When a relay's coil is switched on, this part swings 2.5° to lie on the core and takes the moving contact's spring with it. Its hinge is the lower outer edge of a yoke 1.5 mm thick, between two legs 11.4 mm apart. The core's face, 8 mm across, lies level with that edge and 9.6 mm inward. About 18 µWb must pass at pull-in, and the part mustn't stick when the current stops. A spring strip 0.2 mm thick lies underneath, with 1.6 mm holes at ±2.2 mm, 7 mm inward; toward the hinge it narrows to 5 mm, and behind it loops upward. Fixed stops stand 1.65 mm below the edge at both legs, and a live terminal begins 14.2 mm inward. Knocks mustn't let the part slide inward or drop off its edge. Pure magnetic iron can't be processed. The yearly need is 1,000,000.

The flux sets the section: 11 x 1.5 mm of DC01 steel carries 18 µWb at 1.1 T, and at no more than 1.3 T across the pegs' dents, which ordinary low-carbon steel can manage. The width also leaves 0.2 mm play beside each leg.

The plate reaches 13.5 mm inward, over nearly all of the core's face, and stops 0.7 mm short of the live terminal.

Two ears project 1.5 mm outside the yoke and reach 2 mm behind each leg, so the plate can't slide inward. They also pass over the fixed stops with 0.15 mm to spare, and a knock can drop the heel no further. The 7.8 mm gap between the ears lets the spring's loop through.

Two 1.5 mm pegs are half-sheared from the plate and headed over the spring, so no loose rivets are needed. Stamping leaves the face toward the core flat apart from the pegs' dents. Copper plating, 0.015 mm thick, keeps steel off steel there and helps release.

CAD program (FreeCAD, mm):

```python
"""Armature. Its heel lies on the yoke's edge, its ears behind the yoke's legs."""

import math

import FreeCAD as App
import Part
from FreeCAD import Vector

ARMATURE_T, ARMATURE_W, ARMATURE_L, HEEL, IRON_R = 1.5, 11, 13.5, 0.2, 0.6
HINGE_PLAY, EAR_X, EAR_L, EAR_GAP = 0.2, 7.7, 1.5, 7.8
PEG_D, PEG_RISE, PEG_HEAD_D, ARMATURE_PEG_X, ARMATURE_PEG_Y = 1.5, 0.6, 2.3, 2.2, -7
LEAF_T = 0.2
ARMATURE = [(ARMATURE_W / 2, -ARMATURE_L, 2 * IRON_R), (ARMATURE_W / 2, 0, HINGE_PLAY), (EAR_X, 0, IRON_R),
            (EAR_X, EAR_L, IRON_R), (EAR_GAP / 2, EAR_L, IRON_R), (EAR_GAP / 2, HEEL, IRON_R)]


def mirrored(half):
    return [(-x, y, r) for x, y, r in reversed(half)]


def stamped(right, thickness):
    """A sheet below the XY plane, stamped to an outline given by its right half."""
    corners = right + mirrored(right)
    points = [Vector(x, y, 0) for x, y, r in corners]
    sheet = Part.Face(Part.makePolygon(points + points[:1])).extrude(Vector(0, 0, -thickness))
    for x, y, r in corners:
        edges = [edge for edge in sheet.Edges
                 if all(math.hypot(v.X - x, v.Y - y) < 1e-5 for v in edge.Vertexes)]
        sheet = sheet.makeFillet(r, edges)
    return sheet


def pegs(body, x, y, thickness, staked):
    """Two half-sheared pegs on a face, headed over the leaf once it is fitted."""
    rise = PEG_RISE * thickness
    down = Vector(0, 0, -1)
    for px in (-x, x):
        body = body.fuse(Part.makeCylinder(PEG_D / 2, LEAF_T if staked else rise, Vector(px, y, -thickness), down))
        body = body.cut(Part.makeCylinder(PEG_D / 2, rise, Vector(px, y, 0), down))
        if staked:
            head_t = (rise - LEAF_T) * (PEG_D / PEG_HEAD_D) ** 2
            body = body.fuse(Part.makeCylinder(PEG_HEAD_D / 2, head_t, Vector(px, y, -thickness - LEAF_T), down))
    return body.removeSplitter()


staked = True

armature = stamped(ARMATURE, ARMATURE_T)
armature = pegs(armature, ARMATURE_PEG_X, ARMATURE_PEG_Y, ARMATURE_T, staked)

result = armature
Part.show(result)
```
